- This part rides along the bridge of a dispensing robot and carries the whole vertical unit in front of it.
- Datum: middle of the four rail blocks, at the rail seats.
- Blocks: tops 16 mm out, centres 76 mm apart along the travel and 57 mm across. Each has four M3 threads, 20 × 25 mm.
- Arms: two, 8 mm thick and 92 mm wide, leave forward at 52 mm above and below the middle.
- Beam: its opening is 115 mm high. A fixed cover closes the middle of it, 27 mm out.
- End buffers: the part must touch them 81 mm either side of its middle. They sit 12 mm above and below centre and 20 mm out.
- A belt clamp and a sensor flag hang from it near the middle, by two M3 screws each. Seen from the front, the clamp's threads lie 14.8 mm below centre, 10.5 mm to the left and 3.5 mm to the right. The flag's clearance holes lie 12 mm above centre, 0.5 and 7.5 mm to the right.
- Load: at most 21 N m from the overhanging unit, and about 700 N on the buffers. 300 a year.

Eleven millimetres lie between the block tops and the fixed cover. An 8 mm plate leaves 3 mm of running room, provided no screw head stands proud, so the block screws are sunk 3.3 mm.

The plate is 162 mm long because its own ends strike the buffers. Ears 92 mm wide reach to 56 mm above and below the middle, 1.5 mm inside the beam's opening, and give the arms their seats. Three M4 screws from behind hold each arm. One reamed dowel hole for each, 104 mm apart, keeps the vertical unit upright.

The 21 N m pulls on one arm with 21 / 0.104 = 202 N, 11 mm beyond the nearest block screws. That bends the ear to 202 × 11 / (92 × 8² / 6) = 2.3 MPa.

It is 6061, milled from plate and anodised.

The part in FreeCAD (millimetres):

```python
"""X carriage, drawn lying on its back: from the datum, z points forward out of the beam, x to the left along the travel, and y down."""

import math
import FreeCAD as App
import Part
from FreeCAD import Vector

SIDES = (-1, 1)
BASE_W = 500
END_PLATE_T = 10
BEAM_L = BASE_W - 2 * END_PLATE_T
ARM_T, ARM_V = 8, 52
DOWEL_D = 5
DOWEL_LEAD = 0.4
GAUGE = 57
BLOCK_TOP = 16
BLOCK_HOLES = (20, 25)
BLOCK_PITCH = 76
BED_W = 92
PLATE_T, PLATE_W = 8, 90
PLATE_TOP = BLOCK_TOP + PLATE_T
TEETH = 20
BELT_PITCH = 3
PITCH_R = TEETH * BELT_PITCH / (2 * math.pi)
BELT_BACK = PITCH_R + 0.8
ANCHOR_T = 9
CLAMP_X = 3.5
FLAG_X = (-11, 3)
FLAG_Y = -4
BUFFER_H = 8
OVERRUN = 1
X_TRAVEL = 300
X_CARRIAGE_L = 2 * (BEAM_L / 2 - X_TRAVEL / 2 - OVERRUN - BUFFER_H)
CLEARANCE = {3: 3.4, 4: 4.5}
COUNTERBORE = {3: 6.2}


def grid(width, depth, x=0, y=0):
    return [(x + a * width / 2, y + b * depth / 2) for a in SIDES for b in SIDES]


BED_DOWEL_X = -15
ARM_DOWELS = [(-BED_DOWEL_X, s * ARM_V) for s in SIDES]
BLOCKS = grid(BLOCK_PITCH, GAUGE)
SUNK = 3.3
BLOCK_SCREWS = [p for at in BLOCKS for p in grid(*BLOCK_HOLES, *at)]
ANCHOR_SCREWS = [(CLAMP_X + s * 7, BELT_BACK + ANCHOR_T / 2) for s in SIDES]
FLAG_SCREWS = [(sum(FLAG_X) / 2 + s * 3.5, FLAG_Y - 8) for s in SIDES]
ARM_SCREWS = [(x, s * ARM_V) for x in (-32, 0, 32) for s in SIDES]


def outline(points, z):
    """A face at height z from corners (x, y, radius)."""
    corners = [Vector(x, y, z) for x, y, radius in points]
    arcs = []
    for i, corner in enumerate(corners):
        radius = points[i][2]
        a = (corners[i - 1] - corner).normalize()
        b = (corners[(i + 1) % len(corners)] - corner).normalize()
        half_angle = a.getAngle(b) / 2
        setback = radius / math.tan(half_angle)
        middle = (a + b).normalize() * (radius / math.sin(half_angle) - radius)
        arcs.append((corner + a * setback, corner + middle, corner + b * setback))
    edges = []
    for i, arc in enumerate(arcs):
        edges.append(Part.LineSegment(arcs[i - 1][2], arc[0]).toShape())
        edges.append(Part.Arc(*arc).toShape())
    return Part.Face(Part.Wire(edges))


def mirrored(half):
    """The corners of a right half, followed by those of the left."""
    return half + [(-x, y, r) for x, y, r in half[::-1]]


def bore(places, d, bottom=BLOCK_TOP - 1):
    """Holes from above the plate down to bottom."""
    return [Part.makeCylinder(d / 2, PLATE_TOP + 1 - bottom, Vector(x, y, bottom)) for x, y in places]


def through(places, size, sunk=0.0):
    """Clearance holes; sunk is the depth of their counterbores."""
    holes = bore(places, CLEARANCE[size])
    if sunk:
        holes += bore(places, COUNTERBORE[size], PLATE_TOP - sunk)
    return holes


def dowelled(places):
    """Reamed H7, with a lead-in."""
    leads = [
        Part.makeCone(DOWEL_D / 2, DOWEL_D / 2 + DOWEL_LEAD, DOWEL_LEAD, Vector(x, y, PLATE_TOP - DOWEL_LEAD))
        for x, y in places
    ]
    return bore(places, DOWEL_D) + leads


ear, top = BED_W / 2, ARM_V + ARM_T / 2
half = [(ear, -top, 1), (ear, -PLATE_W / 2 - 1, 4), (X_CARRIAGE_L / 2, -PLATE_W / 2 - 1, 3)]
profile = outline(mirrored(half + [(x, -y, r) for x, y, r in half[::-1]]), BLOCK_TOP)
carriage = profile.extrude(Vector(0, 0, PLATE_T))

holes = through(BLOCK_SCREWS, 3, sunk=SUNK)
holes += through(ANCHOR_SCREWS, 3, sunk=SUNK)
holes += bore(FLAG_SCREWS, 3)  # tapped M3
holes += through(ARM_SCREWS, 4)
holes += dowelled(ARM_DOWELS)

result = carriage.cut(holes)
Part.show(result)
```
